Each of the two horizontal guide rails in a palletizing robot needs a firm, straight bed on top of a 20 mm steel web. The rail is 590 mm long and 34 mm wide, and is held by eight M8 screws at a pitch of 80 mm that reach 13 mm below it. Its guide blocks are 70 mm wide and run 7.5 mm above the rail's base. The slew pushes them sideways, and an emergency stop presses down with up to 31 kN on each rail. Switch brackets sit against the outer edge, each on two M5 screws 12 mm apart. Measured from mid-length, their centres are at −252, 212 and 252 mm. One shape should serve both sides, 120 pieces a year.

A rail screwed to a flat face would hold side force by friction alone, so the bed needs a shoulder. The bar is milled from S355, which can be welded to the web, and its seat is finished after welding.

It is 590 mm long like its rail, 50 mm wide and 20 mm thick under the rail. Beside the 34 mm rail, the shoulder takes the remaining 8 mm on the outer side. It is 4 mm high, which leaves 3.5 mm under the passing guide blocks.

Eight M8 threads go right through, so the 13 mm of screw never meets a blind end. The outer edge has three pairs of M5 threads, 11 mm deep, at half the bar's thickness. Every bar gets all three pairs, although only one side carries switches, so that there is a single part to make and stock.

The model, in FreeCAD:

```python
"""Reach bar."""

import math
import FreeCAD as App
import Part
from FreeCAD import Vector

REACH_STROKE = 250
REACH_CORNER = 40
BAR_W, BAR_T, BAR_SHOULDER = 50, 20, 4
RAIL_35 = dict(width=34, pitch=80, block=(112, 70, 55), body=80)
TRIP = 2
REACH_OVERRUN = 25
REACH_BLOCKS = (-40, 130)
HOLDER_PITCH = 12
REACH_SWEEP = REACH_STROKE + REACH_BLOCKS[1] - REACH_BLOCKS[0]
REACH_RAIL = math.ceil((REACH_SWEEP + RAIL_35["block"][0] + 2 * REACH_OVERRUN) / 10) * 10
REACH_SWITCH = (REACH_SWEEP + RAIL_35["body"]) / 2 + TRIP
PITCH = {3: 0.5, 4: 0.7, 5: 0.8, 6: 1, 8: 1.25, 10: 1.5, 12: 1.75, 16: 2}
UP = Vector(0, 0, 1)
NORTH = Vector(0, 1, 0)
SIDES = (-1, 1)


def drill(d, depth, places, way=UP):
    """Cutters for holes; way points out of the metal."""
    return [Part.makeCylinder(d / 2, depth, p, -way) for p in places]


def tap(d, depth, places, way=UP):
    """A blind thread, with the tap drill three pitches deeper."""
    pitch = PITCH[d]
    return drill(d, depth, places, way) + drill(round(d - pitch + 0.01, 1), depth + 3 * pitch, places, way)


def rail_holes(length, size):
    count = int((length - 30) // size["pitch"]) + 1
    return [Vector((k - (count - 1) / 2) * size["pitch"], 0, 0) for k in range(count)]


length = REACH_RAIL
size = RAIL_35
switch = REACH_SWITCH
corner = REACH_CORNER

# Bar section with the shoulder beside the rail
section = [
    (-BAR_W / 2, -BAR_T),
    (BAR_W / 2, -BAR_T),
    (BAR_W / 2, BAR_SHOULDER),
    (size["width"] / 2, BAR_SHOULDER),
    (size["width"] / 2, 0),
    (-BAR_W / 2, 0),
]
points = [Vector(-length / 2, y, z) for y, z in section]
piece = Part.Face(Part.makePolygon(points + points[:1])).extrude(Vector(length, 0, 0))

holder_holes = [
    Vector(x + i * HOLDER_PITCH / 2, BAR_W / 2, -BAR_T / 2)
    for x in (-switch, switch, switch - corner)
    for i in SIDES
]
for cutter in drill(8, BAR_T, rail_holes(length, size)) + tap(5, 11, holder_holes, NORTH):
    piece = piece.cut(cutter)

result = piece.removeSplitter()
Part.show(result)
```
